Design the metal edging for an eight-sided glass lid. The pane is 138.6 mm across flats and has a 2 mm edge, +0.1 mm. Its underside is flat; its top slopes up from the edge by about 1 in 10 to 3 mm. It weighs 114 g and can't stand heat.

Take the lid's centre, at your underside, as datum. A brass hinge leaf seats on your rear side: a plate 49 mm long on your top face, 3.4 mm up, and a tongue 26.4 mm wide against your outer face, 70 mm from the centre. Both are centred on that side. The leaf goes on before the glass and can stand heat.

Shut, the front edge rests on a rim 140 mm across flats. A push on the open lid's edge puts 0.7 N·m into the rear side.

Show no more than 5 mm of metal on any face, in a gold colour that survives perfume and handling. Plan for 20,000 a year.

The glass has to be gripped on all eight edges without heat, so the frame is a channel open inward that closes round the pane. It is 0.4 mm brass C260 strip, notched and bent in a die. The left four corners are folded on a brake, the right four round the pane, cold.

The channel is 3.4 mm high outside and 2.6 mm inside. Its 3.7 mm flanges cover 3.0 mm of glass, which is 2.28 mm thick at the mouth; adhesive fills the remaining 0.32 mm.

At each corner only a 1.4 mm high strip of band runs through, so it folds by hand without forcing the glass. The cost is a weak bare corner: the glued pane has to carry load past it.

The ends meet in a butt seam on the hinge side, 13.3 mm right of centre. That is just clear of the tongue and under the plate, which straps it. The leaf is soldered to the long end before glazing and glued to the short one.

Bare brass would tarnish from perfume and fingers. The outside is therefore coated with a two-part clear lacquer that cures cold, after soldering and before glazing. The short end's top and the plate above it are masked where they will be glued, as the joint would otherwise hold only as well as the lacquer. Folding can crack it, so the right four corners are lacquered again once they are closed.

The model, in FreeCAD:

```python
"""Lid frame."""

import FreeCAD as App
import Part
from FreeCAD import Vector
from math import cos, radians, sin, tan

SIDES = 8
CORNER = 360 / SIDES
MITRE = tan(radians(CORNER / 2))
APOTHEM = 70
BODY_H = 53
STRIP = 0.4
STRIP_R = 0.4  # inside radius of flanges and folds
CHANNEL_W = 3.4  # outside height of the channel
LID_FLANGE = 3.7
MITRE_GAP = 0.15
RELIEF = 0.2  # the lid frame's mitre notches reach so far into its band
SEAM_GAP = 0.1  # the ring closes in a butt seam, which the hinge leaf straps
HINGE_L = 53
MIDDLE_L = 26.4
SIDE_PLAY = 0.2
END_L = (HINGE_L - MIDDLE_L - SIDE_PLAY) / 2
SEAM_X = HINGE_L / 2 - END_L  # of the lid frame
FOLD_R = STRIP + STRIP_R  # outside radius of flanges and folds
FOLD_APOTHEM = APOTHEM - STRIP - STRIP_R
ROOT = STRIP + STRIP_R + RELIEF  # from a flange's outer face to the root of its notch


def octagon(apothem, offset, low, high):
    """Octagonal prism with its corners rounded by the offset."""
    radius = apothem / cos(radians(CORNER / 2))
    angles = [radians((i + 0.5) * CORNER) for i in range(SIDES)]
    points = [Vector(radius * cos(a), radius * sin(a), low) for a in angles]
    face = Part.Face(Part.makePolygon(points + points[:1]))
    return face.makeOffset2D(offset).extrude(Vector(0, 0, high - low))


def half_side(apothem):
    """Half the length of a flange between its mitres."""
    return min(apothem, FOLD_APOTHEM) * MITRE - MITRE_GAP / 2


def channel_edges(radius):
    """Edges of one skin of the channel, from its lower tip to its upper tip."""
    bottom = FOLD_R - radius
    top = CHANNEL_W - bottom
    web = FOLD_APOTHEM + radius
    middle = radius * cos(radians(45))
    x = -APOTHEM
    a = Vector(x, tip, bottom)
    b = Vector(x, FOLD_APOTHEM, bottom)
    bc = Vector(x, FOLD_APOTHEM + middle, FOLD_R - middle)
    c = Vector(x, web, FOLD_R)
    d = Vector(x, web, CHANNEL_W - FOLD_R)
    de = Vector(x, FOLD_APOTHEM + middle, CHANNEL_W - FOLD_R + middle)
    e = Vector(x, FOLD_APOTHEM, top)
    f = Vector(x, tip, top)
    return [
        Part.LineSegment(a, b).toShape(),
        Part.Arc(b, bc, c).toShape(),
        Part.LineSegment(c, d).toShape(),
        Part.Arc(d, de, e).toShape(),
        Part.LineSegment(e, f).toShape(),
    ]


low = ROOT
high = CHANNEL_W - ROOT
tip = APOTHEM - LID_FLANGE
inner = tip - STRIP

half = [(half_side(y), y) for y in (inner, FOLD_APOTHEM, APOTHEM + STRIP)]
outline = half + [(-x, y) for x, y in reversed(half)]
points = [Vector(x, y, -BODY_H) for x, y in outline]
mitres = Part.Face(Part.makePolygon(points + points[:1])).extrude(
    Vector(0, 0, 2 * BODY_H)
)

upper_tip = Part.makeLine(
    Vector(-APOTHEM, tip, CHANNEL_W), Vector(-APOTHEM, tip, CHANNEL_W - STRIP)
)
lower_tip = Part.makeLine(Vector(-APOTHEM, tip, STRIP), Vector(-APOTHEM, tip, 0))
profile = Part.Wire(
    channel_edges(FOLD_R)
    + [upper_tip]
    + channel_edges(STRIP_R)[::-1]
    + [lower_tip]
)
side = Part.Face(profile).extrude(Vector(2 * APOTHEM, 0, 0)).common(mitres)

ring = octagon(FOLD_APOTHEM, FOLD_R, low, high).cut(
    octagon(FOLD_APOTHEM, STRIP_R, low, high)
)
sides = [side.rotated(Vector(0, 0, 0), Vector(0, 0, 1), i * CORNER) for i in range(SIDES)]
ring = ring.multiFuse(sides).removeSplitter()

seam = Part.makeBox(
    SEAM_GAP,
    APOTHEM,
    APOTHEM,
    Vector(SEAM_X - SEAM_GAP / 2, APOTHEM / 2, -APOTHEM / 2),
)
result = ring.cut(seam)
Part.show(result)
```
